- Closes the tail end of a covered linear axis and gives it a clean end face.
- Datum: sole of the base (z = 0), middle (y = 0).
- Behind it: a base 102 wide and 49 high with 3 mm top corners; above that a lid 85 wide, its sloping roof rising to a crown 50 wide at z = 68; and an aluminium bearing housing between the base's walls.
- A grease gun must reach a nipple at y = 19, z = 38 without the cover coming off.
- It does come off when the customer slides switch nuts into the slots in the base's sides.
- Only the base's sole may touch the bench.
- No load beyond knocks. Indoors, with chips and oil about.
- 6,000 a year; it is seen, so the finish counts.

This is a flat sheet with an outline, so I laser-cut it from 4 mm 5052, then drill, tumble and anodise it. The stepped outline follows base and lid, and a laser needs no tool for that. Tumbling breaks the cut edges that a hand meets.

The lower edge stops 0.5 mm above the sole, so the cover never lifts the base off its bench. A 9 mm hole at y = 19, z = 38 is all the grease gun needs, and leaves the rest of the end closed.

Only two M2.5 screws hold it, at y = ±25, z = 26, in the bearing housing behind. The cover carries nothing, and a customer who wants to add a switch has it off quickly. The screws are countersunk, so no heads stand out from the end face.

The model, in FreeCAD:

```python
"""End cover."""

from math import sin, tan

import FreeCAD as App
import Part
from FreeCAD import Vector

TAIL = Vector(1, 0, 0)
SIDES = (1, -1)
CLEARANCE = {2: 2.4, 2.5: 3, 3: 3.4, 4: 4.5, 5: 5.5, 6: 7, 8: 9}
SUNK_HEAD = {2: (4.48, 1.3), 2.5: (5.6, 1.5)}  # ISO 10642: head, key
END_BOTTOM = 0.5
NIPPLE_WAY_D = 9
BASE_W = 102
BASE_H = 49
BASE_R = 3
COVERED_AXIS_Z = 38
LID_W = 85
LID_TOP = 68
LID_EAVE = 62.5
CROWN_W, CROWN_SLOPE, LEDGE_W, LEDGE_Z = 50, 1.5, 57, 67
END_COVER_T = 4
COVER_SCREWS = [(s * 25, 26) for s in SIDES]
FLANGE_PCD = 38
NUT_PORT_Y = FLANGE_PCD / 2


def mirrored(half):
    """A whole section from its +y half; corners are (y, z, radius), from the bottom up."""
    return half + [(-y, z, r) for y, z, r in reversed(half)]


def at_x(x, places):
    return [Vector(x, y, z) for y, z in places]


ROOF = [(LID_W / 2, LID_EAVE, 1), (LEDGE_W / 2, LEDGE_Z, 0)]
COVER_SECTION = mirrored([(BASE_W / 2, END_BOTTOM, 2), (BASE_W / 2, BASE_H, BASE_R), (LID_W / 2, BASE_H, 4.5), *ROOF,
                          (CROWN_W / 2 + CROWN_SLOPE, LEDGE_Z, 3.5), (CROWN_W / 2, LID_TOP, 1)])


def sunk(size, depth, way, at):
    """Cutters for countersunk screw holes; way points out of the face."""
    r, head_r = CLEARANCE[size] / 2, SUNK_HEAD[size][0] / 2
    cutters = []
    for place in at:
        cutters.append(Part.makeCylinder(r, depth, place, -way))
        cutters.append(Part.makeCone(head_r, r, head_r - r, place, -way))
    return cutters


NUT_PORT = (NUT_PORT_Y, COVERED_AXIS_Z)


def outline(corners):
    """A polygon with rounded corners."""
    points = [Vector(0, y, z) for y, z, r in corners]
    bends = []  # start, middle and end of each corner
    for i, p in enumerate(points):
        r = corners[i][2]
        if not r:
            bends.append((p, p, p))
            continue
        back = (points[i - 1] - p).normalize()
        ahead = (points[(i + 1) % len(points)] - p).normalize()
        half = back.getAngle(ahead) / 2
        reach = r / tan(half)
        middle = p + (back + ahead).normalize() * (r / sin(half) - r)
        bends.append((p + back * reach, middle, p + ahead * reach))

    edges = []
    for i, (start, middle, end) in enumerate(bends):
        if corners[i][2]:
            edges.append(Part.Arc(start, middle, end).toShape())
        edges.append(Part.LineSegment(end, bends[(i + 1) % len(bends)][0]).toShape())
    return Part.Face(Part.Wire(edges))


def end_cover_blank():
    blank = outline(COVER_SECTION).extrude(TAIL * END_COVER_T)
    # the grease gun reaches the nut's nipple with the saddle at this end
    port = Part.makeCylinder(NIPPLE_WAY_D / 2, END_COVER_T, Vector(0, *NUT_PORT), TAIL)
    return blank.cut(port)


part = end_cover_blank()
for cutter in sunk(2.5, END_COVER_T, TAIL, at_x(END_COVER_T, COVER_SCREWS)):
    part = part.cut(cutter)

result = part
Part.show(result)
```
